Design the small half of a compound gear for a servo. Zero is its lower end face, which runs on a collar.

- It turns on a fixed pin, 1.47 mm thick, at up to 18,400 rpm in grease.
- A hardened wheel, 1.45 mm wide, is fixed to its lower end, from 0 to 1.45 mm. The wheel's bore will be cut to suit your seat, up to 4 mm across. The joint passes 23 mN m at stall and must not slip round.
- Its teeth drive a hardened 45-tooth wheel: module 0.3, 20 degrees, shift −0.4, between 1.85 and 2.95 mm, centre distance 8.25 mm, reduction 4.5. That wheel carries all the backlash.
- The cover's stop is at 3.15 mm.

We cannot finish so small a bore after hardening. 3,000 a year.

Ten teeth of module 0.3 give the 4.5 reduction at 8.25 mm. A shift of +0.4 suits the wheel's −0.4 and all but removes the undercut that ten teeth would otherwise have.

The teeth are hobbed along the whole 3.05 mm, because a hob could not run out against a wheel. Over the lower 1.45 mm the blank is first turned down to a stub of 3.2 mm. The wheel presses onto the remaining lands and stops against the shoulder; the gaps between them take inner teeth in the wheel's bore, so the joint cannot slip round.

The steel is 16MnCr5, case-hardened for the flanks, with the stub ground for the press. The bore is reamed to 1.5 mm before hardening. That leaves 0.03 mm on the pin, room for what hardening and the press take away. End float under the cover is 0.1 mm.

CAD program (build123d, mm):

```python
"""First pinion."""

from collections import namedtuple
from math import acos, cos, degrees, pi, radians, sin, tan
from build123d import *

Gear = namedtuple("Gear", "module teeth shift backlash pressure_angle", defaults=(0, 20))
PINION_1 = Gear(0.3, 10, 0.4)
PIN_BORE = 1.5
WHEEL_1_WIDTH = 1.45
PINION_1_LENGTH = 3.05
SMALL_STUB_D = 3.2


def polar(radius, angle, about=(0, 0)):
    return about[0] + radius * cos(radians(angle)), about[1] + radius * sin(radians(angle))


def tip_d(gear):
    return gear.module * (gear.teeth + 2 + 2 * gear.shift)


def half_tooth(gear, radius):
    """Half the angle that an involute tooth takes up at that radius, in degrees."""
    pressure, pitch_r = radians(gear.pressure_angle), gear.module * gear.teeth / 2
    thickness = gear.module * (pi / 2 + 2 * gear.shift * tan(pressure)) - gear.backlash
    roll = acos(min(1, pitch_r * cos(pressure) / radius))
    return degrees(thickness / (2 * pitch_r) + tan(pressure) - pressure - tan(roll) + roll)


def gear_outline(gear):
    """Involute teeth with round roots; the first tooth lies on +x."""
    tip, pitch = tip_d(gear) / 2, 360 / gear.teeth
    root = tip - 2.25 * gear.module
    base = gear.module * gear.teeth / 2 * cos(radians(gear.pressure_angle))
    foot = max(base, root + 0.2 * gear.module)
    flank = [(r, half_tooth(gear, r)) for r in (foot + (tip - foot) * k / 4 for k in range(5))]
    with BuildSketch() as outline:
        with BuildLine():
            for middle in (k * pitch for k in range(gear.teeth)):
                rising = [polar(r, middle - half) for r, half in flank]
                falling = [polar(r, middle + half) for r, half in reversed(flank)]
                Spline(*rising)
                ThreePointArc(rising[-1], polar(tip, middle), falling[0])
                Spline(*falling)
                ThreePointArc(falling[-1], polar(root, middle + pitch / 2), polar(foot, middle + pitch - flank[0][1]))
        make_face()
    return outline.sketch


gear = PINION_1
length = PINION_1_LENGTH
stub_d = SMALL_STUB_D
stub_from = 0
stub_length = WHEEL_1_WIDTH

teeth = gear_outline(gear)
with BuildPart() as pinion:
    extrude(teeth, length)
    with BuildSketch(Plane.XY.offset(stub_from)):
        Circle(tip_d(gear))
        Circle(stub_d / 2, mode=Mode.SUBTRACT)
    extrude(amount=stub_length, mode=Mode.SUBTRACT)
    Hole(PIN_BORE / 2)

result = pinion.part
```
